The front of the kiosk has a level silver rail as trim, and people will lean on it. It runs from a corner piece to the side of the order terminal, 970 mm between faces. The corner piece is 45 deep and 35 high, and the rail continues its outline.

The rail's back lies on a 2 mm steel wall, drilled 4.5 at 90 from each end, at half the rail's height. Screws come from behind the wall; none may show in front.

Reckon with 200 N downward on the front edge, anywhere along it. It stands outdoors, in rain and sun. We need 30 a year.

A stock rectangular tube gives the corner piece's outline directly: 45 x 35 with 2 mm walls, in 6063-T6, sawn to 968. Solid bar would only add weight. Anodising gives the silver surface and stands the weather.

A rail of 970 between faces 970 apart has no room: a cut slightly long or a gap slightly short keeps it out. So it is 968 long, 1 off each end, with the pilots 790 apart to meet the wall's holes.

Two 3.3 pilots in the back wall, 89 from the ends, take 4.2 tapping screws from behind, so the front stays plain.

As a beam over the 790 between the screws, it sags 0.5 mm under 200 N at the middle, even without help from the wall. The screws see more: 200 N at 45 out, levered about the lower back edge 17.5 below them, pulls with 514 N, all of it on one screw when someone leans at an end. That thread in 2 mm of aluminium is the weak point, so a sample should be pulled.

CAD program (CadQuery, mm):

```python
"""Top slat."""

import cadquery as cq

PILOT = {2.9: 2.3, 3.5: 2.8, 4.2: 3.3}  # holes for tapping screws
WIDTH = 1570
SLAT_D = 45
SLAT_H = 35
SLAT_WALL = 2
SLAT_END = 65
SLAT_SCREW_IN = 90  # from the faces that a slat runs between
SLAT_GAP = 1  # from each of those faces to the slat's end
TERMINAL_X = (1035, 1485)
FRONT_SLATS = {"Top slat": (SLAT_END, TERMINAL_X[0], 0), "Terminal slat": (TERMINAL_X[0], WIDTH - SLAT_END, 4), "Bottom slat": (SLAT_END, WIDTH - SLAT_END, 5)}


def slat_screws(length):
    """On a slat that runs along x with its back on y = 0; they come through the wall."""
    return [(x, 0) for x in (SLAT_SCREW_IN, length - SLAT_SCREW_IN)]


def make_slat(length):
    """length is that of its space; the slat is a gap shorter at each end."""
    return (
        cq.Workplane("YZ", origin=(SLAT_GAP, 0, 0))
        .center(-SLAT_D / 2, 0)
        .rect(SLAT_D, SLAT_H)
        .rect(SLAT_D - 2 * SLAT_WALL, SLAT_H - 2 * SLAT_WALL)
        .extrude(length - 2 * SLAT_GAP)
        .copyWorkplane(cq.Workplane("XZ"))
        .pushPoints(slat_screws(length))
        .circle(PILOT[4.2] / 2)
        .cutBlind(SLAT_WALL)
    )


name = "Top slat"

x0, x1, _ = FRONT_SLATS[name]

result = make_slat(x1 - x0)
```
